Carries the torque of a gear motor out of a sealed housing to a pinion in pool water.

- Datum: the gearhead's front face; distances run outward along the axis.
- Motor shaft: 8 mm diameter, ends at 20 mm, with a flat 3 mm from the axis from 5 mm on.
- Ball bearing: 10 mm bore, inner ring 13.8 mm outside, from 22.5 to 28.5 mm.
- Lip seal for a 10 mm shaft: from 30.5 to 37.5 mm.
- Pinion: bore 10.1 mm with flats 7.1 mm apart, from 38.5 to 45.6 mm, held by an M4 screw in the shaft's end.
- Room round the shaft inboard of the bearing: 22 mm diameter, from 4 mm on.
- 1.8 N·m at most, 113 rpm; the pinion pushes sideways with 116 N at 46 mm.
- Chlorinated water beyond the seal.
- 100,000 a year.

The outer end stands in chlorinated water and a seal lip rubs on it, so the shaft is stainless 316. It is turned from bar, and its 10 mm journal is ground for bearing and seal.

The pinion's side load bends it most at the middle of the bearing: 116 N × 20.5 mm = 2.4 N·m, on a section modulus of 98 mm³, gives 24 MPa.

The inner end is a 16 mm collar with a socket 8.02 mm wide and 17 mm deep. The motor shaft fills 16 mm of it. An M4 set screw bears on the motor shaft's flat; the collar gives it 4 mm of thread. A 12.5 mm shoulder meets the bearing and touches only its inner ring.

Two flats 7 mm apart run over the last 7.1 mm and drive the pinion. The end is tapped M4, 9 mm deep.

CAD program (CadQuery, mm):

```python
"""Drive shaft. z points outward from its inner end, which lies 4 mm from the gearhead's front face."""

import cadquery as cq

GEAR_SCREW_X = 160.6
MOTOR_X = 115
BEARING_X = 137.5
NOSE_END = 153
SHAFT_D = 10
SHAFT_FLATS = 7

TAP_DEPTH, TAP_DRILL, TAP_DRILL_DEPTH = 9, 3.3, 11


def tapped_hole(z, way):
    """M4, with the tap drill's point."""
    profile = [(r, z + way * deep) for r, deep in (
        (0, 0), (2, 0), (2, TAP_DEPTH), (TAP_DRILL / 2, TAP_DEPTH),
        (TAP_DRILL / 2, TAP_DRILL_DEPTH), (0, TAP_DRILL_DEPTH + 0.6),
    )]
    return cq.Workplane("XZ").polyline(profile).close().revolve(360, (0, 0, 0), (0, 1, 0))


SHAFT_X, SHAFT_COLLAR_D, SHAFT_SHOULDER_D, SHAFT_SOCKET, SET_SCREW_Z = MOTOR_X + 4, 16, 12.5, (8.02, 17), 9
SHAFT_STEP, SHAFT_FLAT_FROM, SHAFT_LENGTH = BEARING_X - SHAFT_X, NOSE_END + 0.5 - SHAFT_X, GEAR_SCREW_X - SHAFT_X

r, collar, shoulder, bore, deep = SHAFT_D / 2, SHAFT_COLLAR_D / 2, SHAFT_SHOULDER_D / 2, SHAFT_SOCKET[0] / 2, SHAFT_SOCKET[1]

shaft = (
    cq.Workplane("XZ")
    .polyline([
        (0, deep + 1.4), (bore, deep), (bore, 0.3), (bore + 0.3, 0), (collar, 0),
        (collar, SHAFT_STEP - 1), (shoulder, SHAFT_STEP - 1), (shoulder, SHAFT_STEP), (r, SHAFT_STEP),
        (r, SHAFT_LENGTH - 0.6), (r - 0.6, SHAFT_LENGTH), (0, SHAFT_LENGTH),
    ])
    .close()
    .revolve(360, (0, 0, 0), (0, 1, 0))
)

flats = (
    cq.Workplane("XY", origin=(0, 0, SHAFT_FLAT_FROM))
    .pushPoints([(SHAFT_FLATS, 0), (-SHAFT_FLATS, 0)])
    .rect(SHAFT_FLATS, 2 * SHAFT_D)
    .extrude(SHAFT_D)
)
set_screw = cq.Workplane("YZ").center(0, SET_SCREW_Z).circle(4 / 2).extrude(collar + 1)

result = shaft.cut(flats).cut(tapped_hole(SHAFT_LENGTH, -1)).cut(set_screw)
```
